Two landing-leg housings, left and right of a drone, are tied together by one straight member. Datum: aircraft centre, x to the side.

- Each housing has a round socket, 11.2 mm across, from x = 55 to 69.5 mm.
- An M2.5 screw passes vertically through each socket at x = 60 mm, and must keep the member from sliding or turning.
- The legs splay outward. In a 3 g landing they bend the member with up to 18 N m in the vertical plane.
- A battery strap passes 10 mm below the axis.
- Outdoors; 1,000 a year.

Bending decides this part, and the sockets limit its diameter. A drawn 7/16 inch tube (11.112 mm) slides into 11.2 mm with little play, so nothing has to be turned. It is 139 mm long and reaches the floor of both sockets.

The wall is 2.1 mm. Between the housings the stress is 18 N m / 114 mm³ = 158 MPa. The screw holes lie at top and bottom, where bending is worst, and leave 77 mm³: 234 MPa if the socket has taken none of the moment by then. 6061-T6 yields at about 275 MPa, so it holds, with a margin that a landing test should confirm.

The holes are 2.6 mm, close to the screw: 0.05 mm of play each way, at a radius of 5.6 mm, lets a housing rock about the tube by only about half a degree each way. Both are drilled in one jig, which keeps them parallel.

The model, in FreeCAD:

```python
"""Cross tube."""

import FreeCAD as App
import Part
from FreeCAD import Vector

SIDES = (1, -1)
CROSS_D = 11.112
CROSS_WALL = 2.1
CROSS_END = 69.5
CROSS_SCREW_X = 60


def drill(shape, places, d, reach=100):
    """Holes square to the plane, as far as reach to both sides."""
    holes = [Part.makeCylinder(d / 2, 2 * reach, Vector(x, y, -reach)) for x, y in places]
    return shape.cut(holes)


start = Vector(-CROSS_END, 0, 0)
axis = Vector(1, 0, 0)
outer = Part.makeCylinder(CROSS_D / 2, 2 * CROSS_END, start, axis)
inner = Part.makeCylinder(CROSS_D / 2 - CROSS_WALL, 2 * CROSS_END, start, axis)
# the seams lie at the side, clear of the screw holes
tube = outer.cut(inner).rotated(Vector(0, 0, 0), axis, 90)
part = drill(tube, [(s * CROSS_SCREW_X, 0) for s in SIDES], 2.6)

result = part
Part.show(result)
```
